Powder drops from a tablet press's feeder into 25 mm die bores that pass beneath on a 250 mm radius at 0.785 m/s, and a separate sole round the outlet has to seal against the hardened steel die table at a gap of only 0.08 mm. Taking heights from the table's face, the stainless feeder housing's underside is at 1.08 mm and its floor, swept by paddles 0.3 mm above it, is at 4.08 mm; the housing has a round-ended slot 38 mm wide whose centre line follows the 250 mm radius for 14° to each side. Dust, washing and an occasional touch of the table must do no harm to the table, and two feeders per press make 120 soles a year.

This ring closes the gap to the table, while the housing stays 1.08 mm away. If the gap is set too small, bronze CuSn12 wears and the hardened table is not scored.

The opening is 28 mm wide, 1.5 mm more than the die bore on each side. Its length along the pitch circle is 250 × 0.489 + 28 = 150 mm, so a die is under it for 150 / 785 = 0.19 s.

The upper part is 38.04 mm wide and presses into the 38 mm slot, with a 5 mm wall round the opening. A 42 mm flange, 1 mm thick, stops against the housing's underside. It sets how far the sole stands proud, whatever force is used to press it in. The sole is 4 mm high, so its top ends level with the feeder's floor and leaves no step for the paddles or for powder.

It is milled from bronze plate, since the curved outline and the step need only a few cuts.

The part in build123d (millimetres):

```python
"""Feeder sole, about the turret's axis; z = 0 is its underside, 0.08 mm above the die table's face."""

import math
from build123d import *

CUT = Mode.SUBTRACT


def sin(angle):
    return math.sin(math.radians(angle))


def cos(angle):
    return math.cos(math.radians(angle))


def polar(radius, angle, about=(0, 0)):
    return about[0] + radius * cos(angle), about[1] + radius * sin(angle)


TIGHT = 0.02  # interference on each side of the housing's slot
PITCH_R = 250
TABLET_D = 25
SOLE_ARC, SOLE_WIDTHS, SOLE_PROUD = (-14, 14), (TABLET_D + 3, 38, 42), 1  # opening, seat and flange; only this bronze ring comes near the die table
FEEDER_LEVELS = (4, 20, 25, 35, 41)  # floor, top of housing, floor of gear room, top of gear plate, top of cover


def level(z):
    return Plane.XY.offset(z)


def curved_slot(radius, arc, width, z=0, about=(0, 0)):
    with BuildSketch(level(z)) as sketch:
        SlotArc(Edge.make_three_point_arc(*[polar(radius, angle, about) for angle in (arc[0], sum(arc) / 2, arc[1])]), width)
    return sketch.sketch


FLOOR_Z, HOUSING_H, GEAR_FLOOR_Z, GEAR_TOP_Z, COVER_TOP_Z = FEEDER_LEVELS

opening, seat, flange = SOLE_WIDTHS
with BuildPart() as sole:
    extrude(curved_slot(PITCH_R, SOLE_ARC, flange), SOLE_PROUD)
    extrude(curved_slot(PITCH_R, SOLE_ARC, seat + 2 * TIGHT), FLOOR_Z)
    extrude(curved_slot(PITCH_R, SOLE_ARC, opening), FLOOR_Z, mode=CUT)

result = sole.part
```
